Two elastic bands run down behind the pelvis of someone wearing a lifting aid. This cross member holds them away from the frame's hinge. Distances are from its middle.

- It is held at the middle only, in an eye 10 mm wide with a 16.1 mm bore, by a 3 mm pin whose direction is free.
- A roller with a 16.3 mm bore, 50 mm long, turns on it at 80 mm to each side.
- A plastic guide caps each end. The floors of the caps lie 115 mm out, and an upright 3 mm pin holds each at 110.5 mm.
- At full pull each band presses its roller with 140 N, forward and about 40° upward.
- It is carried on the body all day, so grams count. Sweat and dust reach it.
- Yearly need: 200.

The load bends the part from a middle support, and the eye and rollers need a round 16 mm bar. A tube does this with the least mass, so I saw 6061-T6 tube of 16 × 1 mm to 230 mm, drill it in a jig and anodise it.

The greatest moment is at the eye's face: 140 N × 75 mm = 10.5 N m. The tube's section modulus is 166 mm³, so it sees 63 MPa against a yield of 240 MPa.

The middle pin's hole sits where that moment is greatest, so its direction matters. It slopes up to the rear at 40°, within about 10° of the neutral plane of the bands' load, where the metal removed carries little stress. The two end holes are upright, as the guides ask, and lie outside the loaded length.

CAD program (build123d, mm):

```python
"""Band spreader. It lies along x. The bands leave the frame over it, so they draw the frame upright about its hinge."""

from build123d import *

SLOT_PLAY = 1
BAND_X = 80
SPREADER = 16
SPREADER_WALL = 1
SPREADER_PIN, SPREADER_PIN_SLANT = 3, 40  # the middle pin lies near the tube's neutral plane
BAND_GUIDE_CUP = 9
BELT_WEB = 50


def bush(bore, *steps):
    """A stack of rings (diameter, from z, to z) round one bore."""
    with BuildPart() as rings:
        for diameter, low, high in steps:
            with BuildSketch(Plane.XY.offset(low)):
                Circle(diameter / 2)
                Circle(bore / 2, mode=Mode.SUBTRACT)
            extrude(amount=high - low)
    return rings.part


BAND_WAY = BELT_WEB / 2 + SLOT_PLAY  # from a band's middle to the cheeks of its guide
SPREADER_HALF = BAND_X + BAND_WAY + BAND_GUIDE_CUP
SPREADER_PINS = [Rot(SPREADER_PIN_SLANT - 90, 0, 0), *[Pos(side * (SPREADER_HALF - BAND_GUIDE_CUP / 2), 0, 0) for side in (1, -1)]]  # on the spreader; z along the pin

with BuildPart() as spreader:
    add(bush(SPREADER - 2 * SPREADER_WALL, (SPREADER, -SPREADER_HALF, SPREADER_HALF)), rotation=(0, 90, 0))
    with Locations(*SPREADER_PINS):
        Cylinder(SPREADER_PIN / 2, 2 * SPREADER, mode=Mode.SUBTRACT)

result = spreader.part
```
